This link joins a welding robot's shoulder and elbow, 580 mm apart. Both reducers end in one plane, taken as zero; angles run from forward towards the elbow. The shoulder's output is 140 mm across, with twelve M12 on a 112 mm circle and an 8 mm dowel at radius 38 mm, 255°. The elbow's is 105 mm across, with six M10 on 72 mm and an 8 mm dowel at 42 mm, 30°. Their cases start 7 mm in front of the plane and widen to 190 and 145 mm. Both are greased on their axes. Behind the plane, a 30 mm harness enters and leaves on the axes. M8 buffers, 30 mm across and 25 mm high, stand 1 mm behind the plane at 132 mm radius, −68.5° and −18.5°, from the shoulder, and at 106 mm, −167.9° and −117.1°, from the elbow. Peak torques are 1,500 and 412 N m, with up to 920 N m of torsion, the waist drive's peak, as the robot starts and stops its swing. Yearly need: 400.

Stiffness decides, not strength. At its narrowest the arm is about 116 mm wide and 67 mm deep, with 11 mm side walls, a 9 mm inner wall and an 8 mm outer one. A channel without the outer wall would be tens of times softer in torsion, so I close the box and open it only over the two hubs, where the harness and screws need access.

A356 keeps down the weight that the shoulder lifts. At 400 a year, sand casting suits it, and one core, standing on a print under each hub, forms the room inside.

The hubs are 18 mm thick under the screws. Seats 4 mm deep centre the outputs, and radial slots take the dowels, so dowel and seat can't fight. Collars surround the reducers' cases. A cast lug between each pair of buffers backs them, which spares their studs from bending. Both hubs are finished in one holding to keep the axes parallel.

CAD program (build123d, mm):

```python
"""Upper arm.

X points forward and Z from the shoulder to the elbow; the origin lies on the shoulder's axis.
The plane in which both reducers end is Y = -84, and its front looks to +Y.
"""

import math
from dataclasses import dataclass
from functools import cache
from build123d import *

UPPER_ARM = 580
SHOULDER_RANGE, ELBOW_RANGE, OVERRUN = (-90, 155), (-85, 180), 2  # from the upright arm and the level forearm; the stops lie so much beyond
DRAFT = math.tan(math.radians(1.2))
STOCK = 3  # on cast faces that are machined
TIGHT = 0.02
SLIDE = 0.02  # a dowel's slot is so much wider than the dowel
SEAL_CORD = 2
GLAND = 1.5
LEAD_IN = 0.5
KEY = 4.763  # the mastering key, which drops into a pair of notches when a joint stands at its origin
COARSE = {3: 0.5, 4: 0.7, 5: 0.8, 6: 1, 8: 1.25, 10: 1.5, 12: 1.75}
TAP_DRILL = {3: 2.5, 4: 3.3, 5: 4.2, 6: 5, 8: 6.8, 10: 8.5, 12: 10.2}
CLEARANCE = {3: 3.4, 4: 4.5, 5: 5.5, 6: 6.6, 8: 9, 10: 11, 12: 13.5, 16: 18}
DOWEL_LENGTH = {4: 10, 8: 20}  # ISO 2338
DOWEL_FLOAT = 1  # a dowel's slot is so much longer than it is wide
PLUG_SIZE = 10
PLUG_PITCH = 1
DRILL_POINT = 140
ORIGIN = (0, 0)
WAYS = {"+x": (1, 0, 0), "-x": (-1, 0, 0), "+y": (0, 1, 0), "-y": (0, -1, 0), "+z": (0, 0, 1), "-z": (0, 0, -1)}


def spot(axis, h, u=0, v=0):
    """The point at h along an axis; (u, v) are the two other coordinates, in the order X, Y, Z."""
    return Vector({"x": (h, u, v), "y": (u, h, v), "z": (u, v, h)}[axis])


def level(axis, h):
    """The sketch plane across an axis at h, with the coordinates (u, v)."""
    return {"x": Plane.YZ.offset(h), "y": Plane.XZ.offset(-h), "z": Plane.XY.offset(h)}[axis]


def seat(way, h, at=ORIGIN):
    """The place of a piece whose own z points along way."""
    return Plane(spot(way[1], h, *at), x_dir=(0, 1, 0) if way[1] == "x" else (1, 0, 0), z_dir=WAYS[way]).location


def polar(radius, angle, at=ORIGIN):
    return at[0] + radius * math.cos(math.radians(angle)), at[1] + radius * math.sin(math.radians(angle))


def bolt_circle(diameter, count, start=0, at=ORIGIN):
    return [polar(diameter / 2, start + 360 * k / count, at) for k in range(count)]


def corners(half_u, half_v, at=ORIGIN):
    return [(at[0] + a * half_u, at[1] + b * half_v) for a, b in ((1, -1), (1, 1), (-1, 1), (-1, -1))]


def oblong(half_u, half_v, radius, at=ORIGIN):
    """The corner circles of a rounded rectangle."""
    return [(u, v, radius) for u, v in corners(half_u - radius, half_v - radius, at)]


def sector(inner, outer, first, last, at=ORIGIN, radius=4):
    """The corner circles of a lug that lies between two radii and two angles."""
    def corner(reach, angle, way):
        return (*polar(reach, angle + way * math.degrees(math.asin(radius / reach)), at), radius)
    return [corner(inner + radius, first, 1), corner(outer - radius, first, 1), corner(outer - radius, (first + last) / 2, 0), corner(outer - radius, last, -1), corner(inner + radius, last, -1)]


def arcs(circles, inset=0):
    """An outline is a band laid anticlockwise round circles (u, v, r); a negative r is a hollow. Gives each circle's arc: centre, radius, first and last angle."""
    normals = [math.degrees(math.atan2(b[1] - a[1], b[0] - a[0]) - math.acos((a[2] - b[2]) / math.dist(a[:2], b[:2]))) for a, b in zip(circles, [*circles[1:], circles[0]])]
    return [((u, v), r - inset, first, first + (last - first) % 360 - 360 * (r < 0)) for (u, v, r), first, last in zip(circles, [normals[-1], *normals], normals)]


def band(circles, inset=0):
    """The face inside an outline."""
    bows = [[polar(r, angle, centre) for angle in (first, (first + last) / 2, last)] for centre, r, first, last in arcs(circles, inset)]
    edges = [e for a, b in zip(bows, [*bows[1:], bows[0]]) for e in (Edge.make_three_point_arc(*a), Edge.make_line(a[2], b[0]))]
    return Face(Wire(edges))


def prism(axis, circles, start, end, inset=0):
    return Solid.extrude(level(axis, start) * band(circles, inset), spot(axis, end - start))


def drafted(axis, circles, start, end, parting, rounds=(0, 0), inset=0):
    """An outline drawn from start to end, widest at the parting, with the edges of its two ends rounded."""
    heights = sorted({start, end, min(max(parting, start), end)})
    solid = Solid.make_loft([(level(axis, h) * band(circles, inset + DRAFT * abs(h - parting))).outer_wire() for h in heights], ruled=True)
    for radius, index in zip(rounds, (0, -1)):
        if radius:
            solid = solid.fillet(radius, solid.faces().sort_by(Axis((0, 0, 0), spot(axis, 1)))[index].edges())
    return solid


def section(points):
    """The face inside a polygon of points (x, y); a third number rounds that corner."""
    face = Face(Wire.make_polygon([p[:2] for p in points]))
    for x, y, radius in (p for p in points if len(p) > 2):
        face = face.fillet_2d(radius, [face.vertices().sort_by_distance((x, y, 0))[0]])
    return face


def turned(axis, profile, at=ORIGIN):
    """A profile of points (diameter, h), revolved about a line along the axis."""
    return seat("+" + axis, 0, at) * Solid.revolve(Plane.XZ * section([(p[0] / 2, *p[1:]) for p in profile]), 360, Axis.Z)


def rod(axis, diameter, start, end, at=ORIGIN):
    return Solid.make_cylinder(diameter / 2, abs(end - start), Plane(seat("+" + axis, min(start, end), at)))


@dataclass(frozen=True)
class Holes:
    """Like holes whose mouths lie at h and look along way; swing turns them about their link's own axis, so that they stand square on a round wall."""
    way: str
    h: float
    points: list
    d: float
    depth: float
    tapped: bool = False
    through: bool = False
    pitch: float = 0
    point: float = DRILL_POINT
    swing: tuple = (0, 0, 0)

    @property
    def lead(self):
        return self.pitch or COARSE[self.d]

    @property
    def drill(self):
        return (self.d - self.pitch if self.pitch else TAP_DRILL[self.d]) if self.tapped else self.d

    @property
    def drilled(self):
        return self.depth + (2 * self.lead if self.tapped and not self.through else 0)

    def places(self, lift=0):
        return [Rot(*self.swing) * seat(self.way, self.h, p) * Pos(0, 0, lift) for p in self.points]

    def threads(self):
        return [{"male": False, "d": self.d, "pitch": self.lead, "from": list(a.position), "to": list(b.position)} for a, b in zip(self.places(), self.places(-self.depth))]


def tapped(way, h, points, size, depth, through=False, pitch=0):
    return Holes(way, h, points, size, depth, True, through, pitch)


def clear(way, h, points, size, depth):
    return Holes(way, h, points, CLEARANCE[size], depth, through=True)


def doweled(way, h, points, size, press=0):
    """Reamed holes that each take half of a dowel."""
    return Holes(way, h, points, size - press, DOWEL_LENGTH[size] / 2 + 2)


def drill(*patterns):
    """Takes the holes out of the part that is being built; blind ones end in the drill's point."""
    for holes in patterns:
        tip = holes.drilled + holes.drill / 2 / math.tan(math.radians(holes.point / 2))
        floor = [(0, -holes.depth)] if holes.through else [(holes.drill, -holes.depth), (holes.drill, -holes.drilled)] * holes.tapped + [(0, -tip)]
        with Locations(*holes.places()):
            add(turned("z", [(0, 0), (holes.d, 0), (holes.d, -holes.depth), *floor]), mode=Mode.SUBTRACT)


@dataclass(frozen=True)
class Bore:
    """A round seat or recess from its mouth down to its floor, with a lead-in chamfer."""
    axis: str
    d: float
    mouth: float
    floor: float
    at: tuple = ORIGIN
    lead: float = LEAD_IN


def bore(*bores):
    for b in bores:
        out = math.copysign(1, b.mouth - b.floor)
        mouth = [(b.d, b.mouth - out * b.lead), (b.d + 2 * b.lead, b.mouth)] if b.lead else [(b.d, b.mouth)]
        add(turned(b.axis, [(0, b.floor), (b.d, b.floor), *mouth, (0, b.mouth)], b.at), mode=Mode.SUBTRACT)


@dataclass(frozen=True)
class Notch:
    """A link's notch for the mastering key, or a slot for a dowel: from the face at h down to its floor, and from its outer end to its inner one."""
    axis: str
    h: float
    floor: float
    ends: list
    width: float = KEY

    @property
    def outline(self):
        return [(*end, self.width / 2) for end in self.ends]


def radial(outer, inner, angle, at=ORIGIN):
    return [polar(outer, angle, at), polar(inner, angle, at)]


def notch(*notches):
    add([prism(n.axis, n.outline, n.h, n.floor) for n in notches], mode=Mode.SUBTRACT)


def gland(way, h, ring, at=ORIGIN):
    """The recess for an O-ring with a bore of ring, in a face at h that looks along way."""
    return Bore(way[1], ring + 2 * SEAL_CORD + 0.5, h, h - GLAND * (1 if way[0] == "+" else -1), at, 0)


@dataclass(frozen=True)
class Reducer:
    """A reducer with its own output bearing: the flange seats on z = 0, the spigot points to -z and the output to +z."""
    ratio: float
    flange: float
    thick: float
    pcd: float
    screw: int
    count: int
    spigot: float
    spigot_length: float
    output: float
    output_z: float
    output_pcd: float
    output_screw: int
    output_count: int
    hollow: float
    grams: tuple  # case, output, input
    proud: float  # the output stands so far out of the case, which so runs clear of the driven link
    pin: tuple  # the dowel that clocks the link: diameter, radius, angle

    def points(self, at=ORIGIN):
        return bolt_circle(self.pcd, self.count, 180 / self.count, at)

    def output_points(self, at=ORIGIN):
        return bolt_circle(self.output_pcd, self.output_count, 0, at)

    @property
    def output_holes(self):
        return tapped("+z", self.output_z, self.output_points(), self.output_screw, 2 * self.output_screw)

    @property
    def output_pin(self):
        return doweled("+z", self.output_z, [polar(*self.pin[1:])], self.pin[0], TIGHT)

    def link_slot(self, way, h, at=ORIGIN):
        """The dowel's slot in the link whose seat lies at h and looks along way. It points at the axis: the output centres the link in its seat, and the dowel only clocks it."""
        size, radius, angle = self.pin
        floor = h - self.output_pin.depth * (1 if way[0] == "+" else -1)
        return Notch(way[1], h, floor, radial(radius + DOWEL_FLOAT / 2, radius - DOWEL_FLOAT / 2, -angle if way in ("+z", "-y") else angle, at), size + SLIDE)


SHOULDER_REDUCER = Reducer(153, 190, 24, 175, 8, 12, 160, 23, 140, 50, 112, 12, 12, 0, (3900, 5100, 300), 7, (8, 38, 255))
ELBOW_REDUCER = Reducer(141, 145, 20, 134, 6, 12, 122, 23, 105, 42, 72, 10, 6, 0, (1900, 2500, 300), 7, (8, 42, 30))


@dataclass(frozen=True)
class Saddle:
    """A harness clamp, whose slit rubber cushion grips a bundle of this diameter."""
    bundle: float

    @property
    def radius(self):
        return self.bundle / 2 + 2

    @property
    def height(self):
        return self.radius + 2

    @property
    def feet(self):
        return [-self.radius - 9, self.radius + 9]


ARM_SADDLE = Saddle(30)
HUB_RING = 16
SHOULDER_SEAT_Y = -34
SHOULDER_STOP_R = 132
SHOULDER_STOP = (80, 128)
ELBOW = (0, UPPER_ARM)
ARM_IN, ARM_PARTING, ARM_SIDE, ARM_OUT = -83, -88, -150, -152  # a closed box, opened only over its hubs
ARM_WALL, ARM_WEB, ARM_SKIN = 11, 9, 8
HUB_Y = SHOULDER_SEAT_Y - SHOULDER_REDUCER.output_z
HUB_FLOOR, HUB_BACK, COLLAR_Y = HUB_Y + 4, -102, -54
SHOULDER_HUB_R, ELBOW_HUB_R = 116, 90
ARM_OUTLINE = [(*ORIGIN, SHOULDER_HUB_R), (268, 235, -200), (208, 435, -150), (*ELBOW, ELBOW_HUB_R), (-208, 435, -150), (-268, 235, -200)]
ARM_SADDLE_Y, ARM_SADDLE_Z = -107, (112, 494)
SHOULDER_RIM, ELBOW_RIM = [(*ORIGIN, SHOULDER_HUB_R - 3), (0, ARM_SADDLE_Z[0], 54)], [(*ELBOW, ELBOW_HUB_R - 3), (0, ARM_SADDLE_Z[1], 47)]  # seats of the covers
HUBS = [(SHOULDER_REDUCER, ORIGIN, SHOULDER_HUB_R), (ELBOW_REDUCER, ELBOW, ELBOW_HUB_R)]
HUB_SEATS = [Bore("y", unit.output, HUB_FLOOR, HUB_Y, at) for unit, at, _ in HUBS]
HUB_GLANDS = [gland("+y", HUB_Y, HUB_RING, at) for _, at, _ in HUBS]
ARM_EARTH_HOLE = tapped("-y", HUB_BACK, [(16, 30)], 5, 11)
HUB_HOLES = [clear("-y", HUB_BACK, unit.output_points(at), unit.output_screw, HUB_Y - HUB_BACK) for unit, at, _ in HUBS]
HUB_SLOTS = [unit.link_slot("+y", HUB_Y, at) for unit, at, _ in HUBS]
HUB_PLUG_HOLES = tapped("-y", HUB_BACK, [ORIGIN, ELBOW], PLUG_SIZE, HUB_Y - HUB_BACK, True, PLUG_PITCH)
HUB_DRAINS = Holes("+y", HUB_FLOOR, bolt_circle(168, 3, 30) + bolt_circle(122, 3, 90, ELBOW), 6.6, HUB_Y - HUB_BACK + 1, through=True)  # also hold the arm for machining
ARM_SADDLE_HOLES = tapped("-y", ARM_SADDLE_Y, [(u, z) for z in ARM_SADDLE_Z for u in ARM_SADDLE.feet], 4, 9)
ELBOW_NOTCH_ANGLE = 135
ARM_NOTCHES = [Notch("y", COLLAR_Y, COLLAR_Y - 6, radial(radius + 4, radius - 6, angle, at)) for (_, at, radius), angle in zip(HUBS, (0, ELBOW_NOTCH_ANGLE))]
BUFFER_D = 30
BUFFER_STUD = 8
BUFFER_Y = -85
CAM_BACK = -104
CAM_TOP = -58
ELBOW_STOP_R, ELBOW_STOP = 106, (-22, 2)  # the elbow housing's dog


def rim_screws(rim):
    """Six screws round a hub's opening and two at its tip."""
    return [polar(r, first + (last - first) * t, centre) for (centre, r, first, last), shares in zip(arcs(rim, ARM_WALL / 2), [(0.02, 0.24, 0.46, 0.54, 0.76, 0.98), (0.3, 0.7)]) for t in shares]


def cam(at, hub, reach, dog, limits):
    """A stop cam: a shelf for two buffers, and the lug between them that backs both. Gives the two outlines and the buffers' places."""
    beyond = OVERRUN + math.degrees(math.asin(BUFFER_D / 2 / reach))
    first, last = dog[1] + limits[1] + beyond - 360, dog[0] + limits[0] - beyond
    shelf = [(*polar(r, angle, at), BUFFER_D / 2) for r, angle in ((hub - 18, first), (reach, first), (reach, (first + last) / 2), (reach, last), (hub - 18, last))]
    return shelf, sector(hub - 12, reach + BUFFER_D / 2 - 2, first + 3, last - 3, at), [polar(reach, angle, at) for angle in (first, last)]


ARM_COVER_HOLES = tapped("-y", ARM_OUT, rim_screws(SHOULDER_RIM) + rim_screws(ELBOW_RIM), 4, 9)
CAMS = [cam(ORIGIN, SHOULDER_HUB_R, SHOULDER_STOP_R, SHOULDER_STOP, SHOULDER_RANGE), cam(ELBOW, ELBOW_HUB_R, ELBOW_STOP_R, ELBOW_STOP, ELBOW_RANGE)]
BUFFER_SEATS = [Bore("y", BUFFER_D + 0.5, CAM_TOP, BUFFER_Y, at, 0) for *_, places in CAMS for at in places]
BUFFER_HOLES = tapped("+y", BUFFER_Y, [b.at for b in BUFFER_SEATS], BUFFER_STUD, BUFFER_Y - CAM_BACK, True)


@cache
def upper_arm_body():
    with BuildPart() as arm:
        add(drafted("y", ARM_OUTLINE, ARM_SIDE, ARM_IN, ARM_PARTING, (4, 3)))
        add([drafted("y", rim, ARM_OUT - STOCK, ARM_SIDE + 6, ARM_SIDE + 6) for rim in (SHOULDER_RIM, ELBOW_RIM)])
        for _, at, radius in HUBS:  # collars round the reducers
            add(turned("y", [(0, ARM_PARTING), (2 * radius - 1, ARM_PARTING), (2 * radius - 3, COLLAR_Y, 3), (0, COLLAR_Y)], at))
        for shelf, lug, _ in CAMS:
            add([drafted("y", shelf, CAM_BACK, BUFFER_Y + STOCK, ARM_PARTING, (3, 0)), drafted("y", lug, BUFFER_Y, CAM_TOP, ARM_PARTING, (0, 2))])
        for unit, at, _ in HUBS:
            inner = unit.flange + 8
            add(turned("y", [(0, HUB_FLOOR), (inner, HUB_FLOOR, 3), (inner + 2, COLLAR_Y + 1), (0, COLLAR_Y + 1)], at), mode=Mode.SUBTRACT)
    return arm.part


@cache
def upper_arm_core():
    """The room inside the box, with a print through the opening over each hub."""
    roof, floor = ARM_SIDE + ARM_SKIN, ARM_IN - ARM_WEB
    with BuildPart() as core:
        add(drafted("y", ARM_OUTLINE, roof, floor, ARM_PARTING, (4, 4), ARM_WALL))
        add([drafted("y", rim, ARM_OUT - 28, roof + 6, roof + 6, inset=ARM_WALL) for rim in (SHOULDER_RIM, ELBOW_RIM)])
        for unit, at, radius in HUBS:  # thicker under the reducer, with a pad for its screws
            pad = unit.output_pcd + 2 * unit.output_screw + 4
            add(turned("y", [(0, floor + 2), (2 * radius + 4, floor + 2), (2 * radius - 16, HUB_BACK + 5), (pad + 8, HUB_BACK + 5), (pad, HUB_BACK - STOCK), (0, HUB_BACK - STOCK)], at), mode=Mode.SUBTRACT)
        add([prism("y", oblong(33, 7, 4, (0, z)), ARM_SADDLE_Y, floor + 2) for z in ARM_SADDLE_Z], mode=Mode.SUBTRACT)
    return core.part


with BuildPart() as arm:
    add(upper_arm_body())
    add(upper_arm_core(), mode=Mode.SUBTRACT)
    split(bisect_by=level("y", ARM_OUT), keep=Keep.BOTTOM)
    add([rod("y", unit.output_pcd + 2 * unit.output_screw + 10, HUB_BACK - 2 * STOCK, HUB_BACK, at) for unit, at, _ in HUBS], mode=Mode.SUBTRACT)
    bore(*HUB_SEATS, *HUB_GLANDS, *BUFFER_SEATS)
    notch(*ARM_NOTCHES, *HUB_SLOTS)
    drill(*HUB_HOLES, HUB_PLUG_HOLES, HUB_DRAINS, ARM_COVER_HOLES, ARM_SADDLE_HOLES, ARM_EARTH_HOLE, BUFFER_HOLES)

result = arm.part
```
